Three shafts run inside one another through a robot's forearm. This is the middle one; it drives the wrist's bend. All positions are from its rear end.

- Belt pulley: 0 to 24, bore 24 mm, key 6 × 4 × 18.
- Seal 25 × 32 × 4 from 27, then a needle cage 25 × 29 × 17 from 31 to 48, which rolls directly on the shaft.
- Outer shaft: bore 27 mm, from 48 to 971.
- Ball bearing: bore 25 mm, 978 to 987, glued on.
- Wrist gear: 25 mm bore from 1,215 to 1,251, pushed on blind over a key 6 × 4 × 28.
- Inside, an inner shaft of 1.35 kg/m with its spacers runs in bushes of 16.85 mm.

Torque reaches 24 N·m at up to 2,630 rpm. 400 a year.

The bearings fix the outside at 25 mm and the bushes ask for a 17 mm bore, which leaves a 4 mm wall. Drawn tube of 25 × 4 mm would leave only 0.04 mm to grind off a diameter that varies by ±0.08 mm, so the shaft is made from drawn tube of 26 × 4.5 mm, which has the same bore and needs no boring. It is sawn to 1,249 mm, which leaves 2 mm to the bottom of the wrist gear.

Whirling is the real test. Even if it were free to tilt at its two bearings, 943 mm apart, and with the inner shaft's mass, the tube would whirl at about 3,200 rpm, above its 2,630. Torque is a small matter: 24 N·m gives 10 MPa in the plain tube.

Needles roll on the surface, so the steel is 16MnCr5 with that journal case-hardened. The tube is brought to 25.3 mm before hardening, so that the last grinding leaves the hard case on. The whole length is then ground to 24.96 mm, so that seal, cage and bearing slide along it. The rear 24 mm is ground to 24 for the pulley. A 3 mm taper in front finds the blind gear. The keyways are 2.2 mm deep and leave 1.3 mm of wall under the pulley's key, the thinnest place.

The part in CadQuery (millimetres):

```python
"""Middle shaft, along z; its rear end is at z = -205."""

import cadquery as cq

FORE_LONG = 1150
PULLEY_PLANES = {6: -232, 5: -205, 4: -178}  # rear faces of the three belt drives
PULLEY_WIDE = 24
NEEDLE = (25, 29, 17)
MIDDLE_X = (PULLEY_PLANES[5], FORE_LONG - 106)
MIDDLE_WALL, MIDDLE_R, MIDDLE_STEP = 4, 12.48, MIDDLE_X[0] + PULLEY_WIDE
MIDDLE_GROUND = [
    (12.01, MIDDLE_X[0]),
    (12.01, MIDDLE_STEP),
    (MIDDLE_R, MIDDLE_STEP + 2),
    (MIDDLE_R, MIDDLE_X[1] - 3),
    (12.01, MIDDLE_X[1]),
]
# r, z, long, wide, deep; on +x of a shaft along z; DIN 6885
MIDDLE_KEYS = [
    (12, MIDDLE_X[0] + 12, 18, 6, 2.2),
    (MIDDLE_R, MIDDLE_X[1] - 19, 28, 6, 2.2),
]

r = NEEDLE[0] / 2 - MIDDLE_WALL
shaft = (
    cq.Workplane("XZ")
    .polyline([(r, MIDDLE_X[0]), *MIDDLE_GROUND, (r, MIDDLE_X[1])])
    .close()
    .revolve(360, (0, 0), (0, 1))
)

for key_r, z, long, wide, deep in MIDDLE_KEYS:
    plane = cq.Plane(origin=(key_r - deep, 0, z), xDir=(0, 0, 1), normal=(1, 0, 0))
    shaft = shaft.cut(cq.Workplane(plane).slot2D(long, wide).extrude(2 * deep))

result = shaft
```
